Design the beam that carries the wheels inside the right rubber track of a slope mower. x runs inward from the track's centre line, y back from the front idler's axis, z up from the ground.

- Idlers: 150 mm diameter, at y 0 and 595, z 99. Each must slide 10 mm outward, and 40 mm inward to fit the track.
- Roller: 120 mm diameter, at y 306, z 84.
- All wheels are 26 wide. Their hub sets are 78.6 long, with an M12 bolt at each end.
- The frame's shelf rests on top at z 138, over x 32 to 43 and y 106 to 593.
- A bearing stand is held by M8 bolts at x -27.5, y 429, 515 and 597.
- Guide horns of the lower track run reach up to z 44.
- Worst load: 2.1 kN upward on one idler.
- Mud and stones; 600 a year.

The wheels need support at both ends, so the beam is a channel that opens downward, with a leg on each side of them. It is folded from 3.42 mm S235 and is 86 mm wide outside. That leaves 79.2 inside: 0.3 mm a side over the hub sets, which the bolts draw up.

Both wheel sizes stand higher than the top at z 138. Windows 30 mm wide let them through with 2 mm a side; those for the idlers are open at the ends. The idlers' bolts run in slots 13.5 mm high, the roller's in plain holes.

The legs are 72 mm deep and end at z 66, well above the horns. The front idler overhangs the shelf by 106 mm, and by 116 when slid right out: 2.1 kN x 116 = 244 N m, or about 41 MPa in the legs alone. The top is worse off. The shelf holds only its inner edge, so the outer leg's half of the load has to cross the 115 mm between the front windows, 73 mm to the shelf's edge. The hub sets keep the legs parallel, which halves the moment: 1.05 kN x 73 / 2 = 38 N m, or about 170 MPa of the 235 that S235 yields at. The legs' ends are round, so that they do not catch.

Laser and two bends make it. The stand's 9 mm holes lie near a bend and are drilled afterwards.

The model, in FreeCAD:

```python
"""Right beam. x and z are the brief's, but y = 0 lies 311 mm behind the front idler's axis."""

import FreeCAD as App
import Part
from FreeCAD import Vector

BEAM_T = 3.42
THICK_R = 4
CLEAR = {3: 3.4, 4: 4.5, 5: 5.5, 6: 6.6, 8: 9, 10: 11, 12: 13.5}  # ISO 273 clearance holes
CARCASS = 11
TREAD_H = 13
IDLER_D = 150
ROLLER_D = 120
AXLE_Z, ROLLER_Z = TREAD_H + CARCASS + IDLER_D / 2, TREAD_H + CARCASS + ROLLER_D / 2
ROLLER_Y = -5
SPROCKET_Y = 200
BEAM_W, BEAM_TOP, BEAM_LOW, BEAM_NOSE_R, BEAM_Y = 86, 138, 66, 31, (-314, 299)
BEAM_IN = BEAM_W / 2 - BEAM_T
BEAM_SLOTS = [(-328, -240), (222, 305)]
WINDOW_W, ROLLER_WINDOW, IDLER_WINDOW_Y = 30, 134, (-187, 170)
FOOT_BOLT_X = 27.5
FOOT_BOLT_Y = (-82, 4, 86)


def rounded_block(half_width, low, top, r):
    """A block as long as the beam, with its two long top edges rounded."""
    block = Part.makeBox(2 * half_width, BEAM_Y[1] - BEAM_Y[0], top - low, Vector(-half_width, BEAM_Y[0], low))
    edges = [e for e in block.Edges if e.BoundBox.YLength > 1 and e.CenterOfMass.z > top - 0.01]
    return block.makeFillet(r, edges)


def link(a, b, r, way):
    """Two equal circles about a and b and their common tangents, extruded along way."""
    along = (b - a).normalize() * r
    across = way.cross(b - a).normalize() * r
    edges = [
        Part.Arc(a + across, a - along, a - across).toShape(),
        Part.LineSegment(a - across, b - across).toShape(),
        Part.Arc(b - across, b + along, b + across).toShape(),
        Part.LineSegment(b + across, a + across).toShape(),
    ]
    return Part.Face(Part.Wire(edges)).extrude(way)


side = -1

half, nose_z = BEAM_W / 2, BEAM_LOW + BEAM_NOSE_R
beam = rounded_block(half, nose_z, BEAM_TOP, THICK_R + BEAM_T)
beam = beam.cut(rounded_block(BEAM_IN, nose_z, BEAM_TOP - BEAM_T, THICK_R))
plates = [
    link(Vector(x, BEAM_Y[0], nose_z), Vector(x, BEAM_Y[1], nose_z), BEAM_NOSE_R, Vector(BEAM_T, 0, 0))
    for x in (-half, BEAM_IN)
]
beam = beam.multiFuse(plates).removeSplitter()

cuts = []
through = Vector(BEAM_W, 0, 0)
axle_r = CLEAR[12] / 2
for start, end in BEAM_SLOTS:
    cuts.append(link(Vector(-half, start + axle_r, AXLE_Z), Vector(-half, end - axle_r, AXLE_Z), axle_r, through))
cuts.append(Part.makeCylinder(axle_r, BEAM_W, Vector(-half, ROLLER_Y, ROLLER_Z), Vector(1, 0, 0)))

down = Vector(0, 0, -BEAM_T)
windows = [(ROLLER_Y, ROLLER_WINDOW / 2)]
windows += [(end, abs(end - inner)) for end, inner in zip(BEAM_Y, IDLER_WINDOW_Y)]
for y, reach in windows:
    reach -= WINDOW_W / 2
    cuts.append(link(Vector(0, y - reach, BEAM_TOP), Vector(0, y + reach, BEAM_TOP), WINDOW_W / 2, down))
for y in FOOT_BOLT_Y:
    cuts.append(Part.makeCylinder(CLEAR[8] / 2, BEAM_T, Vector(side * FOOT_BOLT_X, SPROCKET_Y + y, BEAM_TOP), Vector(0, 0, -1)))

result = beam.cut(cuts).removeSplitter()
Part.show(result)
```
